- Job: a cross-member under a small rover's deck that holds the pivot pins of the left and right suspension arms in one line.
- Datum: the rover's centre plane, on the pivot axis.
- Three blocks under the deck hold it at -74, 0 and +74 mm. Each is 8 mm wide, with a 14.1 mm bore and an M4 set screw from below.
- It slides in from the side, through 14.6 mm holes in the body's skirts.
- Each stainless pin has a plain shank, 7.97 mm in diameter and 20 long, behind a 14 mm collar. The collar's inner face must seat 107.6 mm from the datum.
- Each shank has a 2 mm cross hole, 14 mm from the collar, which runs fore and aft.
- Worst load, at a wheel 172 mm from the datum that touches the ground 186 below the axis: 83 N upward and 66 N outward.
- Dry and dusty. Two a year.

The collars fix the length at 215.2 mm and the blocks fix the outside at 14 mm. What remains open is the inside.

I saw it from 6061-T6 tube with a 7 mm bore and leave that bore as it is between the pins. The lathe faces the ends and opens each to 8 mm, 22 mm deep, so the 20 mm shank never bottoms before its collar seats. The 0.03 mm gap takes retaining compound and lets the pin be turned until the cross holes line up.

The worst section is where the 8 mm bore ends, 86 mm inside the wheel: (83 × 86 + 66 × 186)/241 = 81 MPa, under a third of what 6061-T6 bears, so a thicker wall would only add mass.

The 2 mm cross holes run fore and aft, on the neutral axis for a vertical load. They are drilled in a jig, 93.6 mm from the middle.

The part in CadQuery (millimetres):

```python
"""Pivot tube."""

import cadquery as cq

LINK_Y = 125  # middle plane of rocker and bogie
SIDES = (-1, 1)
LEAD = 0.3  # lead-in chamfer
SHEET = 1.5  # links, chassis and brackets; inside bends have a radius of one thickness
SMALL_PIN_D = 2  # spring pins through the rods and the pivot tube
BOGIE_W = 23
PIVOT_D = 8
BUSH_FLANGE_T = 1
END_PLAY = 0.2
PIN_HEAD_T = 2
PIN_SHANK = 20
TUBE_D, TUBE_BORE, TUBE_PIN_DEPTH = 14, 7, 14
ROCKER_GAP = BOGIE_W + 2 * (BUSH_FLANGE_T + END_PLAY)
ROCKER_W = ROCKER_GAP + 2 * SHEET

TUBE_HALF = LINK_Y - ROCKER_W / 2 - BUSH_FLANGE_T - END_PLAY - PIN_HEAD_T
TUBE_PIN_Z = TUBE_HALF - TUBE_PIN_DEPTH

step = TUBE_HALF - PIN_SHANK - 2
tube = (
    cq.Workplane("XZ")
    .polyline([
        (PIVOT_D / 2, -TUBE_HALF),
        (TUBE_D / 2, -TUBE_HALF),
        (TUBE_D / 2, TUBE_HALF),
        (PIVOT_D / 2, TUBE_HALF),
        (PIVOT_D / 2, step),
        (TUBE_BORE / 2, step),
        (TUBE_BORE / 2, -step),
        (PIVOT_D / 2, -step),
    ])
    .close()
    .revolve(360, (0, 0, 0), (0, 1, 0))
    .faces("<Z or >Z")
    .edges()
    .chamfer(LEAD)
)
pins = (
    cq.Workplane("YZ")
    .pushPoints([(0, side * TUBE_PIN_Z) for side in SIDES])
    .circle(SMALL_PIN_D / 2)
    .extrude(TUBE_D, both=True)
)

result = tube.cut(pins)
```
